A drone's arm begins as a level 50 mm tube, held midway between two frame plates. Two identical copies of this part, one above and one below, grip the tube and join it to the plates.

Datum: the tube's axis, with x = 0 at the inner row of plate holes. Each plate's inner face is 35 mm from the axis. Its 5.5 mm holes for M5 screws lie at x = 0 and 77, 20 mm either side of the axis. At the same x, a 6.6 mm hole lets a hexagon key through: looking outward along the arm, it is 31 mm to the left of the axis in the upper plate and 31 mm to the right in the lower. The tube has a 4.1 mm hole underneath at x = 0 for fixing its roll.

Worst load: 550 N upward on the arm at x = 734. The plates are only 3 mm thick and must not be bent by it. We need 1,600 a year.

Moments about the two hole rows give 550 × 734 / 77 = 5.2 kN at the outer row and 4.7 kN the other way at the inner. I put a 12 mm wide seat at each row. Separate seats would push these forces straight into the thin plates, so 3 mm rails tie them into one frame, and the moment reaches the plates as in-plane shear.

The half is milled from 7075-T6, 89 × 74 mm, with 10 mm of metal over the tube. It stops 0.5 mm short of the axis plane, so two halves close on the tube before they touch.

At each seat one M5 screw passes through this half, its head sunk where the key reaches it, and the mate's screw enters a thread on the other side. One shape thus serves above and below. Four more M5 threads take the plate screws, and a 4 mm dowel hole fixes the roll.

The part in CadQuery (millimetres):

```python
"""Root clamp. Half of a split clamp along x: two seats for the tube, tied by rails, so that the arm's moment reaches the plates as shear.

At each seat one screw passes through it, and its mate's screw goes into it.
Drawn as the upper half, with the tube's axis at y = z = 0. The inner row of plate holes, x = 0 in the datum, is at x = 120 here."""

import cadquery as cq

PITCH = {2.5: 0.45, 3: 0.5, 4: 0.7, 5: 0.8, 6: 1.0}
CLEAR = {2.5: 2.9, 3: 3.4, 4: 4.5, 5: 5.5, 6: 6.6}
SIDES = (1, -1)
TUBE_D = 50
CLAMP_H = 35
CLAMP_W = 74
CLAMP_T = 12
CLAMP_GAP = 0.5
CLAMP_XS, CLAMP_BOLT_Y, CLAMP_SEAT_Z, CLAMP_SCREW_Y, CLAMP_THREAD = (120, 197), 31, 20, 20, 11
CLAMP_START, CLAMP_END, CLAMP_RAIL, RAIL_RELIEF = CLAMP_XS[0] - CLAMP_T / 2, CLAMP_XS[1] + CLAMP_T / 2, 3, 3
DOWEL_D = 4
DOWEL_L = 14


def tap(body, face, places, d, depth):
    """A blind thread, with three pitches of core hole under it."""
    body = body.copyWorkplane(face).pushPoints(places).hole(d, depth)
    return body.copyWorkplane(face).pushPoints(places).hole(d - PITCH[d], depth + 3 * PITCH[d])


length = CLAMP_END - CLAMP_START
middle = CLAMP_START + length / 2
top = cq.Workplane("XY", origin=(0, 0, CLAMP_H))
# Seen from below, y is reversed.
bottom = cq.Workplane(cq.Plane(origin=(0, 0, CLAMP_GAP), xDir=(1, 0, 0), normal=(0, 0, -1)))

window = (
    cq.Workplane("XY", origin=(middle, 0, 0))
    .rect(length - 2 * CLAMP_T, CLAMP_W - 2 * CLAMP_RAIL)
    .extrude(CLAMP_H)
    .edges("|Z")
    .fillet(6.5)
)
relief = (
    cq.Workplane("XY", origin=(middle, 0, CLAMP_H - RAIL_RELIEF))
    .rect(length - 2 * CLAMP_T, CLAMP_W)
    .extrude(RAIL_RELIEF)
)
tube = cq.Workplane("YZ", origin=(CLAMP_START, 0, 0)).circle(TUBE_D / 2).extrude(length)

clamp = (
    cq.Workplane("XY", origin=(middle, 0, CLAMP_GAP))
    .rect(length, CLAMP_W)
    .extrude(CLAMP_H - CLAMP_GAP)
    .cut(window)
    .cut(relief)
    .cut(tube)
)
clamp = (
    clamp.copyWorkplane(top)
    .pushPoints([(x, CLAMP_BOLT_Y) for x in CLAMP_XS])
    .cboreHole(CLEAR[5], 9, CLAMP_H - CLAMP_SEAT_Z)
)
clamp = tap(clamp, bottom, [(x, CLAMP_BOLT_Y) for x in CLAMP_XS], 5, CLAMP_THREAD)
clamp = tap(clamp, top, [(x, j * CLAMP_SCREW_Y) for x in CLAMP_XS for j in SIDES], 5, CLAMP_THREAD)
clamp = clamp.copyWorkplane(top).pushPoints([(CLAMP_XS[0], 0)]).hole(DOWEL_D - 0.02, DOWEL_L)

result = clamp
```
